A vacuum pump's built-in motor needs its stator iron, to carry a three-phase winding. The rotor is a two-pole magnet 16 mm long in a 15 mm sleeve. It runs at up to 90,000 rpm, so the field alternates at 1,500 Hz. Peak torque is 0.011 Nm.

Take the ledge in the aluminium base as zero. Above it is a 34 mm pocket, 19 mm deep; below it the bore is 31 mm. The magnet stands from 0 to 16 mm. The iron rests on the ledge and passes its heat to the base. The winding, wound in place, needs room at both ends and will be potted. Gas must pass between iron and sleeve.

Quantity: 1,500 cores a year.

At 1,500 Hz solid iron would heat badly from eddy currents. I stack stamped NO20 sheet, 0.2 mm thick; 80 sheets make the 16 mm that matches the magnet.

Six slots suit three phases and two poles, with two slots per phase. The teeth are 4 mm wide and the ring behind them is 3.95 mm. For a two-pole field both then carry about twice the air gap's flux density, so neither is the bottleneck.

The bore is 16.5 mm, leaving 0.75 mm round the sleeve for gas and running clearance. Slot mouths are 1.5 mm wide, so wire can be laid in from the bore. Slot corners have 1 mm radii, and epoxy bonds the winding to the steel. The outside is 33.9 mm, which leaves 0.05 mm a side for the adhesive that carries heat into the base.

CAD program (OpenSCAD, mm):

```openscad
// Motor core.

$fn = 96;

SLIP = 0.05;
CORE_D = 34;
CORE_BORE = 16.5;
CORE_L = 16;
SLOTS = 6;
SLOT_IN_D = 19;
SLOT_OUT_D = 26;
SLOT_MOUTH = 1.5;
SLOT_R = 1;
TOOTH_W = 4;

module motor_slots() {
    offset(r = SLOT_R) offset(delta = -SLOT_R)
        difference() {
            circle(d = SLOT_OUT_D);
            circle(d = SLOT_IN_D);
            for (i = [0 : SLOTS - 1])
                rotate(i * 360 / SLOTS)
                    translate([0, -TOOTH_W / 2])
                        square([CORE_D / 2, TOOTH_W]);
        }
}

module core() {
    linear_extrude(height = CORE_L)
        difference() {
            circle(r = CORE_D / 2 - SLIP);
            circle(d = CORE_BORE);
            motor_slots();
            for (i = [0 : SLOTS - 1])
                rotate((i + 0.5) * 360 / SLOTS)
                    translate([SLOT_IN_D / 2, 0])
                        square([TOOTH_W, SLOT_MOUTH], center = true);
        }
}

core();
```
